Design the outer half of the left leg of a standing toy-like camera, 50,000 a year, with x measured outwards from the leg's middle plane, y backwards from the figure's axis and z up from the floor. The inner half meets it at x = 0 with a lip 0.9 mm thick and 1.2 mm high, 1.05 mm inside the skin, and sends 2.2 x 9.5 mm screws across at y = -9.5, z = 36, where a 1.6 mm tongue lies between the halves, and at y = -10, z = 19, where its sleeve, 4.9 mm inside, comes 1.2 mm across the middle plane; a hip peg on y = -10.5, 16.6 mm thick and 13.4 at its neck, comes down to z = 44 and loads this half with up to 25 N through a tab 7 x 2 mm that reaches x = 13.5 at y = -7.5. A thigh trim, 26.2 x 15.8 mm, shows at y = -16, z = 52.2, facing forwards and 35 degrees up, and the sole takes the boot from z = 2.8 in a pocket from y = -37.65 to 20.85, 18 mm to the side, with a 2.2 mm screw from below at x = 12, y = -8, through a boss 7 mm thick that ends at z = 4.6.

Splitting the leg lengthwise lets a hollow, sculpted shape open from its mould. This half is gloss white ABS, 2 mm thick, with 1.5 degrees of draft in its skin.

- Two 4.6 mm bosses take the screws from the inner half, so none shows outside. The upper one stops 0.8 mm short of the middle plane, which leaves the tongue's room and clamps it.
- A ribbed socket at z = 44 to 46 holds the end of the hip peg's tab and carries the 25 N.
- The peg's opening has 0.15 mm of play all round.
- A rebate behind the edge receives the other half's lip with 0.13 mm of play, so the seam can't step by more than that.
- The foot is open below. A block beside it takes the sole's screw. That hole runs across the mould's opening, so a slide cores it. A solid block, 4.6 mm wide on a 2 mm wall, would draw a sink mark into the gloss above the sole. So the same slide also cores a pocket up through the block, 2.4 mm wide along y and from x = 14.3 to the wall, which leaves two ribs of about 1.1 mm.

Flat flanks, a knee groove and raised pads on thigh and shin give the look of a suit.

CAD program (build123d, mm):

```python
"""Left leg outer."""

import functools
import math
from bisect import bisect
from itertools import accumulate
from build123d import *

WALL = 2.0
LIP = 1.2
DRAFT, SKIN_DRAFT = 0.6, 1.5
PLAY = 0.15
RELIEF, GROOVE_R, PAD_FLANK = 0.5, 0.8, 40  # of grooves and pads in the suit
PELVIS_Z = 62
LEG_ROWS = [(-37.5, 1, 20.7, 1, 17.9, 3.7, 2), (-37.5, 5.5, 20.7, 7.5, 17.9, 3.7, 2), (-36.8, 8, 19.8, 10.3, 17.8, 3.7, 2), (-34.5, 10, 16.2, 12.3, 17.6, 3.7, 2.2), (-28, 11.3, 9.5, 13.5, 17.3, 4, 2.9),
            (-22, 12.6, 5, 14.6, 17, 4.6, 4), (-20.6, 14.2, 3.3, 16.2, 16.9, 5, 5), (-23, 18, 1.5, 20, 17, 5, 5), (-25.2, 24, -2, 25.5, 17.1, 5, 5), (-25.3, 29, -3.8, 29.5, 17.2, 5, 5),
            (-24.7, 34, -2.5, 34, 17.4, 5, 5), (-23.4, 40, 2, 40, 17.5, 5, 5), (-21, 46, 6, 46, 17.6, 5, 5), (-18.6, 50, 7.3, 50, 17.6, 5, 5), (-15.5, 54, 6.5, 54, 17.4, 5, 5),
            (-11, 58.3, 3.6, 58.3, 16, 4.6, 4.6), (-7, 60.7, 0, 60.7, 12.8, 4, 4), (-4.3, 61.3, -2.7, 61.3, 9, 3, 3)]
THIGH_PAD, THIGH_PAD_Z = (19, 9.4), 38.8
SHIN_BAR, SHIN_BAR_Z, SHIN_STEM, SHIN_STEM_Z = (26.4, 6.8), 28.8, (19.2, 14), 20.6
KNEE_Z, KNEE_SIDE = 33.3, [(-20, 31.4), (-17, 29.2), (-13.5, 28.1), (-11, 28.3), (-9.5, 28.6)]  # the groove dips on the side: y, z
FLANKS = [(17.8, [(-19.5, 34), (-17.5, 41), (-14, 47.5), (-9.5, 53), (-3.5, 54), (1.5, 49.5), (-0.5, 44), (-5.5, 38.5), (-9.5, 33), (-14.5, 31.5)]),
          (17.3, [(-19.5, 25.5), (-18.5, 21.5), (-16, 17.5), (-9.5, 17), (-4.5, 18), (-6, 22), (-9.5, 24.5), (-15, 25.2)])]
FLANK_BLEND, FLANK_RISE = 2, 1.8
HIP_Y, HIP_NECK, HIP_BODY = -10.5, 13.4, 16.6
TRIM, TRIM_R, TRIM_AT, TRIM_LEAN = (26.2, 15.8), 4.2, (-16, 52.2), 35  # y, z of its middle
SMALL = (2.2, 1.75, 2.5, 4.6, 4.8)
SEAT_T, SPIGOT = 1.8, 1.2  # under a screw's head; how far one boss enters the other
HIP_FOOT = 44
HIP_TAB = (27, 7, 2)
HIP_TAB_Y = 3
TONGUE, TONGUE_AT, SHIN_SCREW_AT = (1.6, 6.6), (-9.5, 36), (-10, 19)  # the upper leg screw clamps the hip peg's tongue
BOOT_Z, SOLE_SEAT_Z, SOLE_SCREW_AT = 2.8, 4.6, (12, -8)
tan = lambda degrees: math.tan(math.radians(degrees))
polar = lambda r, degrees: (r * math.cos(math.radians(degrees)), r * math.sin(math.radians(degrees)))
seat = lambda x, y, z, way: Plane((x, y, z), z_dir=way)
X, Y, Z = Vector(1, 0, 0), Vector(0, 1, 0), Vector(0, 0, 1)
TRIM_PLANE = Plane((0, *TRIM_AT), x_dir=X, z_dir=(0, *polar(1, 180 - TRIM_LEAN)))
on = lambda plane, x, y, z=0, way=1: Plane(plane.from_local_coords((x, y, z)), x_dir=plane.x_dir, z_dir=plane.z_dir * way)
SIDES = (1, -1)
LEG_SCREWS = [seat(SEAT_T + TONGUE[0] / 2, *TONGUE_AT, X), seat(SEAT_T, *SHIN_SCREW_AT, X)]  # in an inner half, drawn on +x
SOLE_SCREWS = [seat(s * SOLE_SCREW_AT[0], SOLE_SCREW_AT[1], SOLE_SEAT_Z - 1.6, -Z) for s in SIDES]


def cone(at, d, z0, z1, grow=0):
    start, length = on(at, 0, 0, z0, 1 if z1 > z0 else -1), abs(z1 - z0)
    return Solid.make_cone(d / 2, d / 2 + grow * length * tan(DRAFT), length, start) if grow else Solid.make_cylinder(d / 2, length, start)


def bar(at, w, h, z0, z1, grow=0):
    more = grow * abs(z1 - z0) * tan(DRAFT)
    wedge = Solid.make_wedge(w, abs(z1 - z0), h, -more, -more, w + more, h + more)
    return on(at, 0, 0, z0, 1 if z1 > z0 else -1) * (Rot(90, 0, 0) * Pos(-w / 2, 0, -h / 2) * wedge)


def prism(at, points, z0, z1, radius=0, grow=0):
    with BuildPart() as solid:
        with BuildSketch(at.offset(z0)) as outline:
            Polygon(*points, align=None)
            if radius:
                fillet(outline.vertices(), radius)
        extrude(amount=abs(z1 - z0), dir=at.z_dir * (1 if z1 > z0 else -1), taper=-grow * DRAFT)
    return solid.part


def tablet(at, w, h, radius, z0, z1, grow=0):
    return prism(at, [(-w / 2, -h / 2), (w / 2, -h / 2), (w / 2, h / 2), (-w / 2, h / 2)], z0, z1, radius, grow)


def lead_in(at, d, z=0, way=-1, size=0.3):
    """The chamfer at the mouth of a bore that runs that way from z."""
    return Solid.make_cone(d / 2 + size + 0.1, d / 2 - 0.1, size + 0.2, on(at, 0, 0, z - 0.1 * way, way))


def pilot(at, screw, z, depth):
    return [cone(at, screw[1], z + 0.5, z - depth, -1), lead_in(at, screw[1], z)]


def well_boss(at, screw, z0, z1):
    """The sleeve round a sunk screw, between z0 and z1."""
    return cone(at, screw[4] + 2 * 1.1 + 2 * z0 * tan(DRAFT), z0, z1, 1)


def well(at, screw, socket=True):
    return [cone(at, screw[4], 0, 60, 1), cone(at, screw[2], 1, -SEAT_T - 0.5), *[cone(at, screw[3] + 2 * PLAY, -SEAT_T, -SEAT_T - 2 * SPIGOT, 1)] * socket]


def spot_on(solid, start, way):
    """Where a ray meets a skin, as a plane that faces out."""
    point, normal = min(solid.find_intersection_points(Axis(start, way)), key=lambda hit: (hit[0] - Vector(start)).length)
    return Plane(point, x_dir=(X - normal * normal.X).normalized(), z_dir=normal)


def groove(spots, run_out):
    """A round groove through spots on a skin, run out straight at both ends."""
    points = [spot.origin + spot.z_dir * (GROOVE_R - RELIEF) for spot in spots]
    ends = [end + (end - inner).normalized() * run_out for end, inner in (points[:2], points[:-3:-1])]
    points, normals, sections = [ends[0], *points, ends[1]], [spot.z_dir for spot in (spots[0], *spots, spots[-1])], []
    for k, (point, normal) in enumerate(zip(points, normals)):
        way = (points[min(k + 1, len(points) - 1)] - points[max(k - 1, 0)]).normalized()
        across = way.cross(normal).normalized()
        up = across.cross(way)
        hollow = Edge.make_spline([point + up * (-GROOVE_R * c) + across * (GROOVE_R * s) for c, s in (polar(1, a) for a in (-110, -55, 0, 55, 110))], parameters=list(range(5)))
        sections.append(Wire([hollow, Edge.make_line(hollow @ 1, hollow @ 0)]))
    return Solid.make_loft(sections)


def pad(at, w, h, radius, under, over):
    """w by h where it leaves the skin, with sloping flanks."""
    with BuildPart() as solid:
        for z in (-under, over):
            with BuildSketch(at.offset(z)):
                RectangleRounded(w - 2 * z * tan(PAD_FLANK), h - 2 * z * tan(PAD_FLANK), radius - z * tan(PAD_FLANK))
        loft(ruled=True)
    return solid.part


def seam_face(solid, parting):
    """What the parting plane cuts out of a skin."""
    cut = solid.split(parting)
    return min(cut.faces().filter_by(GeomType.PLANE), key=lambda face: abs(parting.to_local_coords(face.center()).Z))


def lip(skin_at, parting):
    return Solid.extrude((seam_face(skin_at(1.05), parting) - seam_face(skin_at(WALL - 0.04), parting)).face(), parting.z_dir * -LIP)


def rebate(skin_at, parting):
    return Solid.extrude((seam_face(skin_at(0.92), parting) - seam_face(skin_at(WALL + 0.3), parting)).face().moved(Location(-parting.z_dir)), parting.z_dir * (1 + LIP + PLAY))


def even(rows, step):
    """Rows at even steps, on curves that pass through the given ones and never overshoot them."""
    steps = [max(math.dist(a[:2], b[:2]), math.dist(a[2:4], b[2:4]), abs(a[4] - b[4]), abs(a[5] - b[5])) for a, b in zip(rows, rows[1:])]
    rates = [[(v - u) / h for u, v in zip(a, b)] for a, b, h in zip(rows, rows[1:], steps)]
    slopes = [rates[0], *([2 * p * q / (p + q) if p * q > 0 else 0 for p, q in zip(a, b)] for a, b in zip(rates, rates[1:])), rates[-1]]
    run, out = [0, *accumulate(steps)], []
    count = round(run[-1] / step)
    for i in range(count + 1):
        k = min(bisect(run, s := run[-1] * i / count), len(steps)) - 1
        t, h = (s - run[k]) / steps[k], steps[k]
        out.append([(1 + 2 * t) * (1 - t) ** 2 * a + t * (1 - t) ** 2 * h * p + t * t * (3 - 2 * t) * b + t * t * (t - 1) * h * q for a, b, p, q in zip(rows[k], rows[k + 1], slopes[k], slopes[k + 1])])
    return out


def rails(rows, k, reach):
    """The ways in which the two ends of the chords run at row k."""
    a, b = rows[max(k - reach, 0)], rows[min(k + reach, len(rows) - 1)]
    return [Vector(b[i] - a[i], b[i + 1] - a[i + 1]).normalized() for i in (0, 2)]


def sunk(rows, depth):
    """The rows of the skin that lies depth under these (over them, if negative)."""
    out = []
    for k, row in enumerate(rows):
        (p, q), a, b = rails(rows, k, 2), rows[max(k - 2, 0)], rows[min(k + 2, len(rows) - 1)]
        run = math.dist((a[0] + a[2], a[1] + a[3]), (b[0] + b[2], b[1] + b[3])) / 2
        highs = [row[i] - depth * run / math.hypot(run, b[i] - a[i]) for i in (4, 5)]
        out.append([row[0] + depth * p.Y, row[1] - depth * p.X, row[2] - depth * q.Y, row[3] + depth * q.X, *highs, *row[6:]])
    return [row for row in out if row[2] - row[0] > 0.6 and min(row[4:6]) > 0.4]


def half_oval(a, b, rise, fullness, leans):
    """From a over the crown to b. Fullness 2 is an ellipse and 6 nearly square; the flanks lean in for draft."""
    middle, half, points = (a + b) / 2, (a - b) / 2, []
    leans = [min(lean * rise.length / half.length, 0.5) for lean in leans]
    for k in range(17):
        u, v = polar(1, k * 180 / 16)
        r = (abs(u) ** fullness[k > 8] + abs(v) ** fullness[k > 8]) ** (-1 / fullness[k > 8])
        points.append(middle + half * (r * u * (1 - leans[k > 8] * r * v)) + rise * (r * v))
    ways = [(rise - half * leans[0]) * (math.pi / 16), (-rise - half * leans[1]) * (math.pi / 16)]
    return Edge.make_spline(points, ways, parameters=list(range(17)), scale=False)


def skin(rows, place, rises, side, depth, step, draft=SKIN_DRAFT):
    """The solid lofted through rows. place puts a chord's end in space and rises are the ways to both sides; side 0 gives the whole, 1 or -1 one half and a little more."""
    rows = even(rows, step)
    rows = even(sunk(rows, depth), step) if depth else rows
    past, wires = abs(side) * (0.4 + 0.2 * depth), []
    for k, row in enumerate(rows):
        a, b = (place(*end) - Vector(rises[side < 0]) * past for end in (row[:2], row[2:4]))
        chord = Vector(row[2] - row[0], row[3] - row[1]).normalized()
        leans = [tan(draft) / max(abs(chord.cross(way).Z), 0.2) for way in rails(rows, k, 1)]
        halves = [half_oval(a, b, Vector(rises[i]) * (row[4 + i] + past), row[6 + 2 * i:8 + 2 * i], leans) for i in (0, 1)]
        wires.append(Wire([halves[side < 0], Edge.make_line(b, a)] if side else halves))
    return Solid.make_loft(wires)


@functools.cache
def leg_skin(side, depth=0, above=0):
    rows = [(*row[:5], row[4], *row[5:], *row[5:]) for row in LEG_ROWS if row[1] > above]
    return skin(rows, lambda y, z: Vector(0, y, z), ((1, 0, 0), (-1, 0, 0)), side, depth, 1.5)


def hip_body(gap=0):
    """The outside of a hip peg, about its own axis."""
    body, neck = HIP_BODY / 2 + gap, HIP_NECK / 2 + gap
    with BuildPart() as hip:
        with BuildSketch(Plane.XZ):
            with BuildLine():
                Polyline((neck, PELVIS_Z), (0, PELVIS_Z), (0, HIP_FOOT - gap), (body + 0.1, HIP_FOOT - gap), (body, 53.5))
                Spline((body, 53.5), (body - 0.3, 57), (neck + 0.25, 59.8), (neck, PELVIS_Z), tangents=((-0.015, 1), (-0.03, 1)))
            make_face()
        revolve(axis=Axis.Z)
        split(bisect_by=hip_bevel(gap))
    return hip.part


hip_bevel = lambda gap=0: Plane((0, -HIP_BODY / 2, 48.8), x_dir=X, z_dir=TRIM_PLANE.y_dir).offset(-gap)
trim_window = lambda gap=0: tablet(TRIM_PLANE, TRIM[0] + 2 * gap, TRIM[1] + 2 * gap, TRIM_R + gap, -7, 10)
hip_room = lambda: Pos(0, HIP_Y, 0) * hip_body(PLAY)


def knee_groove():
    rays = [((x, -50, KNEE_Z), Y) for x in (0.2, 5, 10, 13.5)] + [((30, y, z), -X) for y, z in KNEE_SIDE]
    return groove([spot_on(leg_skin(1), *ray) for ray in rays], 4)


def flank(x, outline):
    """A flat face on the leg's side, which blends out into the skin."""
    middle = sum((Vector(point) for point in outline), Vector()) / len(outline)
    with BuildPart() as solid:
        for sink, more in ((FLANK_RISE, FLANK_BLEND), (0, 0)):
            with BuildSketch(Plane.YZ.offset(x - sink)):
                with BuildLine():
                    Spline(*(Vector(point) + (Vector(point) - middle).normalized() * more for point in outline), periodic=True)
                make_face()
        loft(ruled=True)
    return solid.part


@functools.cache
def leg_outside():
    front = lambda z: Plane((0, (at := spot_on(leg_skin(1), (5, -50, z), Y)).origin.Y, z), x_dir=X, z_dir=(0, at.z_dir.Y, at.z_dir.Z))
    with BuildPart() as leg:
        add(leg_skin(1))
        with BuildPart():  # thigh pad and shin guard
            add([pad(front(THIGH_PAD_Z), *THIGH_PAD, 1.2, 1.5, 1), pad(front(SHIN_BAR_Z), *SHIN_BAR, 2.4, 2.5, 1), pad(front(SHIN_STEM_Z), *SHIN_STEM, 1.2, 1.5, 1)])
            add(leg_skin(1, -RELIEF), mode=Mode.INTERSECT)
        add([flank(*face) for face in FLANKS])
        add(knee_groove(), mode=Mode.SUBTRACT)
        split(bisect_by=Plane.YZ)
    return leg.part


boot_floor = Plane(Pos(0, 0, BOOT_Z) * Rot(0, -DRAFT, 0))


def leg_ribs():
    """The socket for the hip peg's tab, and the block for the sole's screw."""
    tab = Plane((0, HIP_Y + HIP_TAB_Y, HIP_FOOT + HIP_TAB[2] / 2), x_dir=Y, z_dir=X)
    start = HIP_BODY / 2 + 1
    socket = bar(tab, HIP_TAB[1] + 2.6, HIP_TAB[2] + 2.6, start, 20, 1) - bar(tab, HIP_TAB[1] + 0.25, HIP_TAB[2] + 0.25, start - 1, 21, -1)
    block = bar(Plane((0, SOLE_SCREW_AT[1], SOLE_SEAT_Z + 2.8), x_dir=Y, z_dir=X), SMALL[3], 5.55, SOLE_SCREW_AT[0] - SMALL[3] / 2, 20, 1)
    pocket = bar(on(Plane.XY, SOLE_SCREW_AT[0] + SMALL[3] / 2 + 4, SOLE_SCREW_AT[1]), 8, 2.4, SOLE_SEAT_Z + 6, SOLE_SEAT_Z - 1, 1)  # leaves two ribs on the wall, against sink; it widens downwards for the slide
    return [socket, block - pocket]


@functools.cache
def leg_half(inner):
    upper, lower = LEG_SCREWS
    bosses = [seat(at.origin.X - SEAT_T, at.origin.Y, at.origin.Z, -X) for at in LEG_SCREWS]
    with BuildPart() as half:
        add(leg_outside())
        with BuildPart(mode=Mode.SUBTRACT):
            add(leg_skin(1, WALL))
            add(leg_ribs() + ([well_boss(upper, SMALL, -SEAT_T, 25), well_boss(lower, SMALL, -4, 25)] if inner else [cone(at, SMALL[3], 0, -25, 1) for at in bosses]), mode=Mode.SUBTRACT)
        if inner:
            add(well_boss(lower, SMALL, -SEAT_T - SPIGOT, -SEAT_T))
            add(lip(lambda depth: leg_skin(1, depth), Plane.YZ))
            add(well(upper, SMALL, False) + well(lower, SMALL), mode=Mode.SUBTRACT)
        else:
            add(rebate(lambda depth: leg_skin(1, depth), Plane.YZ), mode=Mode.SUBTRACT)
            add([cut for at in bosses for cut in pilot(at, SMALL, 0, 14)], mode=Mode.SUBTRACT)
        split(bisect_by=boot_floor)
        add(trim_window(0.1), mode=Mode.SUBTRACT)
        add(hip_room(), mode=Mode.SUBTRACT)
        add(pilot(SOLE_SCREWS[0], SMALL, -1.6, 6.5), mode=Mode.SUBTRACT)
    return half.part


result = leg_half(False)
```
